This link joins shoulder to elbow in a desktop teaching arm, indoors, 50 a year. Measured from the shoulder axis and the face of the servo's cross horn, it takes the horn (arms to radius 20.5, a 15 mm square web, screw holes on a 10 mm square, an M3 centre screw with a 5.5 x 3 mm head that must be turned from outside) and, 93.5 mm away, two flanged ball bearings of 10 mm outside diameter and 3 mm width; the forearm swings 9.6 mm out from that face, and the servos' housing lies 17.4 mm behind it. The shoulder holds 0.5 N m and can stall at 2 N m, and a flat lead 1.3 mm thick and up to 4 mm wide must follow the link.

The forearm leaves 9.6 mm in front of the horn. With the horn keyed in 1.4 mm deep, a 10 mm thick link clears it by 1 mm and spreads the two elbow bearings as far apart as it can.

At 16 mm high, the weakest section is the one through two horn screws, about 275 mm³. The 2 N m stall gives 2,000 / 275 = 7 MPa, little for PLA with its layers along the link, so I print it flat.

The centre screw lies captive in a 6.2 mm pocket, and a 3.4 mm hole lets the key in from outside. The bearing seat is reamed to 9.98 mm in one pass, so that both bearings are in line.

The lead is pressed into a slit 1.4 mm wide and 4.4 mm deep in the inner face. It goes in from the side, so no plug has to pass. A shallow groove runs along part of the top.

The model, in CadQuery:

```python
"""Upper arm. Its inner face lies on z = 0, so the horn's face is at z = 1.4; z points out to the forearm, y up, and the elbow lies toward -x."""

import cadquery as cq

PLAY = 0.2  # between printed faces that push together
LEAD_IN = 0.4
M3_CLEAR, M3_HEAD_ROOM = 3.4, 6.2
SMALL_PILOT = 1.7
HORN_R = 20.5
HORN_ROOT = 8
HORN_TIP = 5.6
HORN_WEB = 15
HORN_KEY = 1.4
HORN_SQUARE = 10
HORN_CORNERS = [(i * HORN_SQUARE / 2, j * HORN_SQUARE / 2) for i in (-1, 1) for j in (-1, 1)]
UPPER_ARM = 93.5
ARM_H, ARM_T, ARM_ROOT, ARM_TIP, ARM_CORNER = 16, 10, 9, 7.5, 1.6
SLIT_W = 2.4
SLIT_DEEP = 4
SEAM_Z = 6.2
SEAM_END = 54.5
LAY_W, LAY_DEEP, LAY_FROM, LAY_TO = 1.4, 4.4, 27.5, 79.5  # the gripper's lead is pressed into the upper arm's inner face
SLIT_LEVEL = ARM_H / 2 - SLIT_DEEP + SLIT_W / 2
SLEEVE_EDGE = 0.3
ELBOW_SEAT = 9.98

tip = -UPPER_ARM - ARM_TIP
arm = (
    cq.Workplane("XY", origin=(tip, 0, 0))
    .box(ARM_ROOT - tip, ARM_H, ARM_T, centered=(False, True, False))
    .edges("|Z")
    .fillet(ARM_CORNER)
    .faces(">Z")
    .edges()
    .chamfer(LEAD_IN)
)

# The horn is keyed in; its centre screw lies captive behind the key hole
reach, neck, root = HORN_R - HORN_TIP / 2, HORN_TIP / 2 + PLAY, HORN_ROOT / 2 + PLAY
horn = (
    cq.Workplane("XY")
    .moveTo(-reach, neck)
    .lineTo(0, root)
    .lineTo(reach, neck)
    .threePointArc((reach + neck, 0), (reach, -neck))
    .lineTo(0, -root)
    .lineTo(-reach, -neck)
    .threePointArc((-reach - neck, 0), (-reach, neck))
    .close()
    .extrude(HORN_KEY)
)
web = cq.Workplane("XY").rect(HORN_WEB + 2 * PLAY, ARM_H).extrude(HORN_KEY)
arm = (
    arm.cut(horn.union(web))
    .faces("<Z")
    .workplane(origin=(0, 0, 0))
    .pushPoints(HORN_CORNERS)
    .hole(SMALL_PILOT)
    .pushPoints([(0, 0)])
    .cboreHole(M3_CLEAR, M3_HEAD_ROOM, ARM_T - 2.4)
)

# Seat for the elbow's bearings, led in from both faces
arm = (
    arm.faces(">Z")
    .workplane(origin=(-UPPER_ARM, 0, ARM_T))
    .pushPoints([(0, 0)])
    .hole(ELBOW_SEAT)
    .edges(cq.selectors.RadiusNthSelector(-1))
    .chamfer(SLEEVE_EDGE)
)

# Groove along the top, and the slit for the gripper's lead
groove = (
    cq.Workplane("YZ", origin=(-SEAM_END, 0, 0))
    .center(ARM_H / 2, SEAM_Z)
    .polygon(4, SLIT_W)
    .extrude(tip + SEAM_END)
)
slit = (
    cq.Workplane("XY")
    .center(-(LAY_FROM + LAY_TO) / 2, SLIT_LEVEL)
    .rect(LAY_TO - LAY_FROM, LAY_W)
    .extrude(LAY_DEEP)
)

result = arm.cut(groove).cut(slit)
```
